A folding armrest on an outdoor carrier's chair swings down and must land on the back's tube, find its seat without aiming, and lock. This part is that seat. Datum: where the axes of armrest and back tube cross; X rearward along the armrest, Y up; mm.
- Back tube: 22 diameter, at 97° to X. It has cross bolts, M5 in sleeves, 6 and 17 up its axis from the datum.
- Armrest: 22 diameter tube, comes down from above and ends at X -17. It has a 10.5 cross hole at X -35.5.
- Lock: a bought weld-in spring plunger with an 8 mm spigot and a 6 mm pin, at X -34 on the armrest's axis, on the rider's side.
- Load: 500 N down at X -35, when the rider pushes up from the seat.
- Bare hands touch it; rain. 40 a year, left and right alike.

Since the armrest arrives from above and the back tube stands upright, a U of sheet fits both: half-round below to carry the armrest, flat cheeks to grip the back tube. I use 2 mm 304, because the plunger is welded in and the polished part then needs no coating.

The inside is 22.2 mm, 0.2 mm over both tubes. The trough runs from X -56 to -15 and stops short of the back tube. Along its front 26 mm the edges flare out by 35° to lead the armrest in. Behind them the cheeks stay 6 mm high back to X -17, where the armrest ends, and rise from there to 24 mm at X -11. If they rose straight from the lips, they would stand 17.6 mm high at the armrest's end, and a tube that comes down off centre would meet their upright edges first.

Behind the lips the cheeks rise to 24 mm to reach both bolts. The load turns on them with 500 N × 35 mm = 17.5 N m; over 11 mm that is 1.6 kN a bolt, or 80 MPa on the two cheeks. Where the trough ends, at X -15, the cheeks are 12 mm high and see about 105 MPa, half of 304's yield strength.

The plunger's 8 mm hole is drilled through both cheeks, so one part serves either side.

The lips stand out 6 mm where bare hands go, and square corners in 2 mm sheet would cut them. So the free corners of lips and cheeks are rounded to 3 mm, and all edges are broken by 0.5 mm before the part is polished; the model leaves out the broken edges.

The model, in build123d:

```python
"""Cradle."""

import math
from collections import namedtuple
from build123d import *

TUBE_D = 22
BACK_LEAN = 13
ARMREST_SLOPE = 6
CRADLE_T, CRADLE_PLAY, CRADLE_TROUGH, CRADLE_TAIL, CRADLE_H, CRADLE_BOLTS, LOCK_X = 2, 0.2, (-56, -15), 11, (8, 24), (6, 17), -34
FLARE_W, FLARE_L, FLARE_ANGLE, FLARE_RELIEF = 26, 10, 35, 2  # lips that lead the armrest into its cradle; behind them its cheeks rise to the bolts
LOCK_HOLE = 8
ARMREST_END = -17  # the cheeks stay low as far back as this
CRADLE_ROUND = 3  # free corners of lips and cheeks; all edges are also broken by 0.5, which isn't drawn
PITCH = {3: 0.5, 4: 0.7, 5: 0.8, 6: 1, 8: 1.25, 12: 1.75, 16: 2, 45: 1.5}
CLEAR = {3: 3.4, 4: 4.5, 5: 5.5, 6: 6.6, 8: 9, 12: 13}
CORE = {3: 2.5, 4: 3.3, 5: 4.2, 6: 5, 8: 6.8, 12: 10.2, 16: 14}
UP = (Align.CENTER, Align.CENTER, Align.MIN)
X = Vector(1, 0, 0)
Z = Vector(0, 0, 1)
Bore = namedtuple("Bore", "at along d depth tapped through sink reamed", defaults=(False, True, 0, False))  # a drilled hole


def polar(r, degrees):
    return Vector(r, 0).rotate(Axis.Z, degrees)


def on(frame, x, y=0, z=0):
    return (frame * Pos(x, y, z)).position


def area(points, mode=Mode.ADD):
    """Adds a polygon to the open sketch."""
    points = [Vector(p) for p in points]
    turn = sum(p.cross(q).Z for p, q in zip(points, points[1:] + points[:1]))
    return Polygon(*[(p.X, p.Y) for p in points[::1 if turn > 0 else -1]], align=None, mode=mode)


def drill(bores):
    """Cuts holes in the open part; under a blind thread the core hole runs on for three pitches."""
    for hole in bores:
        with Locations(Plane(hole.at, z_dir=hole.along)):
            Cylinder(hole.d / 2, hole.depth, align=UP, mode=Mode.SUBTRACT)
            if hole.tapped and not hole.through:
                Cylinder(CORE[hole.d] / 2, hole.depth + 3 * PITCH[hole.d], align=UP, mode=Mode.SUBTRACT)
            if hole.sink:
                Cone(hole.sink / 2, 0, hole.sink / 2, align=UP, mode=Mode.SUBTRACT)


def across(points, d, width, z=0):
    """Holes along Z through a tube or fitting that is centred on z."""
    return [Bore(Vector(p) + Z * (z + width / 2), -Z, d, width) for p in points]


def walk(frame, moves):
    """The frames along a strip; a move is a length, or a radius and an angle to the left."""
    frames = [frame]
    for move in moves:
        if isinstance(move, tuple):
            side = math.copysign(move[0], move[1])
            frames.append(frames[-1] * Pos(0, side) * Rot(0, 0, move[1]) * Pos(0, -side))
        else:
            frames.append(frames[-1] * Pos(move, 0))
    return frames


def ribbon(frame, moves, thickness):
    """The edge of a bent strip of sheet."""
    frames = walk(frame, moves)
    with BuildSketch() as edge:
        with BuildLine():
            for y in (thickness / 2, -thickness / 2):
                for move, a, b in zip(moves, frames, frames[1:]):
                    if isinstance(move, tuple):
                        ThreePointArc(on(a, 0, y), on(walk(a, [(move[0], move[1] / 2)])[1], 0, y), on(b, 0, y))
                    else:
                        Line(on(a, 0, y), on(b, 0, y))
            for end in (frames[0], frames[-1]):
                Line(on(end, 0, thickness / 2), on(end, 0, -thickness / 2))
        make_face()
    return edge.sketch


CRADLE_BOLT_POINTS = [polar(y, 90 + BACK_LEAN - ARMREST_SLOPE) for y in CRADLE_BOLTS]
CRADLE_W = TUBE_D + CRADLE_PLAY + 2 * CRADLE_T
FLARE_X = (CRADLE_TROUGH[0], CRADLE_TROUGH[0] + FLARE_W)
CRADLE_CHEEK = [(CRADLE_TROUGH[0], 0), (CRADLE_TAIL, 0), (CRADLE_TAIL - 3, CRADLE_H[1]), (-CRADLE_TAIL, CRADLE_H[1]), (ARMREST_END, CRADLE_H[0] - FLARE_RELIEF),
                (FLARE_X[1], CRADLE_H[0] - FLARE_RELIEF), (FLARE_X[1], CRADLE_H[0]), (CRADLE_TROUGH[0], CRADLE_H[0])]
CRADLE_HOLES = across(CRADLE_BOLT_POINTS, CLEAR[5], CRADLE_W) + across([(LOCK_X, 0)], LOCK_HOLE, CRADLE_W)

lips = [ribbon(Pos(CRADLE_H[0], side * (CRADLE_W - CRADLE_T) / 2), [(1.5 * CRADLE_T, side * FLARE_ANGLE), FLARE_L], CRADLE_T) for side in (1, -1)]
with BuildPart() as cradle:
    with BuildSketch(Plane.YZ.offset(CRADLE_TROUGH[0])):
        Circle(CRADLE_W / 2)
        Circle(CRADLE_W / 2 - CRADLE_T, mode=Mode.SUBTRACT)
        Rectangle(CRADLE_W, 2 * CRADLE_W, align=(Align.MIN, Align.CENTER), mode=Mode.SUBTRACT)
    extrude(amount=CRADLE_TROUGH[1] - CRADLE_TROUGH[0])
    with BuildSketch(Plane.XY.offset(CRADLE_W / 2 - CRADLE_T), Plane.XY.offset(-CRADLE_W / 2)) as cheek:
        area(CRADLE_CHEEK)
        fillet([cheek.vertices().sort_by_distance(Vector(p))[0] for p in CRADLE_CHEEK[1:4]], CRADLE_ROUND)
    extrude(amount=CRADLE_T)
    for lip in lips:
        extrude(Plane.YZ.offset(FLARE_X[0]) * lip, amount=FLARE_X[1] - FLARE_X[0], dir=X)
    sides = cradle.edges().group_by(Axis.Z)  # outermost the lips' long edges, next the short ones at their corners
    fillet([*sides[1], *sides[-2]], CRADLE_ROUND)
    drill(CRADLE_HOLES)

result = cradle.part
```
